Each arm of a small quadcopter stands on a leg that the buyer pushes on from below by hand, with no tools.

Heights are from the middle of the arm's upper face:
- The arm is 4 mm thick and about 17.4 mm wide here.
- Each edge has a square notch, 2.1 mm wide along the arm and 1.2 mm deep. The notch floors are 14.95 mm apart.
- The foot must touch the ground 25 mm below the datum.
- Nothing may rise more than 5 mm above it, to keep wires free.

A hard landing puts 18 N straight up through one foot. The leg must not rattle in flight or drop off. We need 20,000 a year, made from flat sheet, and they will land on grass, grit and tarmac.

A flat V of 2 mm phenolic laminate, standing across the arm, fits the 2.1 mm notches with 0.1 mm of play and is routed in one piece.

Two prongs reach up past the arm. Their slot is 14.86 mm wide on floors 14.95 mm apart, so they press lightly and don't rattle. Above the arm each prong has a hook that reaches 0.6 mm over its floor. The hooks' tops flare to about 15.3 mm, wider than the floors, so the leg finds its place and spreads as it is pushed home. How hard it snaps needs a test.

The landing doesn't pass through the hooks. Two ledges under the arm take it, each bearing on about 1.65 mm: 18 / (2 × 1.65 × 2) = 2.7 MPa. The slot is 4.1 mm high for the 4 mm arm, with relieved corners so that the arm's square edges seat. A window lightens the V, and the tip is rounded to 3 mm for rough ground.

The model, in CadQuery:

```python
"""Leg, drawn lying flat: Y is the height from the middle of the arm's upper face, and Z runs through the sheet's thickness."""

import math
import cadquery as cq

ARM_T = 4
ARM_LENGTH = 114
PAD_TIP = 16.5
NECK = 12.5
NECK_W = 15.5
ROOT = ARM_LENGTH - PAD_TIP
ROOT_W = 24
LEG_T = 2
LEG_W = 29
LEG_RISE, LEG_DROP = 3, 25
LEG_TIP_R, LEG_KNEE_R, LEG_TOP_R = 3, 5, 3
LEG_ANGLE = 29
LEG_SEAT = 31  # from the motor axis
NOTCH_DEPTH = 1.2  # in each edge of the arm, under the hooks; its square walls hold the leg along the arm
NOTCH_RELIEF_R = 0.55  # in the corners of the notches and of the leg's slot
LEG_PLAY = 0.1  # over the arm's thickness in the slot, and over the leg's in the notch, set to each batch of sheet
LEG_GRIP = 0.09  # the prongs press on the notches' floors against rattle
HOOK_BARB = 0.6
HOOK_LEAD_W, HOOK_LEAD_H = 0.8, 2
LEDGE_W = 1.7  # under each edge of the arm, where it takes the landing
LEG_WINDOW_W, LEG_WINDOW_KNEE, LEG_WINDOW_TIP, LEG_WINDOW_R = 14, 8, 19.5, 2.5
LEG_HOLE, LEG_HOLE_D = 20.5, 2.5


def outline(half):
    """A plate that is symmetric about Y, from the corners (x, y, radius) of its right half, from the foot up."""
    corners = half + [(-x, y, r) for x, y, r in reversed(half) if x]
    plate = cq.Workplane("XY").polyline([(x, y) for x, y, _ in corners]).close().extrude(LEG_T)
    for x, y, r in corners:
        if r:
            plate = plate.edges("|Z").edges(cq.selectors.NearestToPointSelector((x, y, LEG_T / 2))).fillet(r)
    return plate


def arm_width(station):
    """Width of the arm's taper, so far inboard of the motor axis."""
    return NECK_W + (ROOT_W - NECK_W) * (station - NECK) / (ROOT - NECK)


SEAT_W = arm_width(LEG_SEAT) - 2 * NOTCH_DEPTH

slot_w, slot_h = SEAT_W - LEG_GRIP, ARM_T + LEG_PLAY
ledge, hook = SEAT_W / 2 - LEDGE_W, SEAT_W / 2 - HOOK_BARB
lean = math.radians(LEG_ANGLE)
apex = LEG_DROP + LEG_TIP_R * (1 / math.sin(lean) - 1)
knee = apex - LEG_W / 2 / math.tan(lean)

window = outline([
    (0, -LEG_WINDOW_TIP, LEG_WINDOW_R),
    (LEG_WINDOW_W / 2, -LEG_WINDOW_KNEE, LEG_WINDOW_R),
    (ledge, -ARM_T, 0),
    (hook, -ARM_T / 2, 0),
    (hook, LEG_RISE - HOOK_LEAD_H, 0),
    (hook + HOOK_LEAD_W, LEG_RISE, 0),
])
seat = cq.Workplane("XY", origin=(0, slot_h / 2 - ARM_T, 0))
slot = seat.rect(slot_w, slot_h).extrude(LEG_T)
reliefs = (
    seat.rarray(slot_w, slot_h - 2 * NOTCH_RELIEF_R, 2, 2)
    .circle(NOTCH_RELIEF_R)
    .extrude(LEG_T)
)
hole = cq.Workplane("XY").center(0, -LEG_HOLE).circle(LEG_HOLE_D / 2).extrude(LEG_T)

leg = (
    outline([(0, -apex, LEG_TIP_R), (LEG_W / 2, -knee, LEG_KNEE_R), (LEG_W / 2, LEG_RISE, LEG_TOP_R)])
    .cut(window)
    .cut(slot)
    .cut(reliefs)
    .cut(hole)
)

result = leg
```
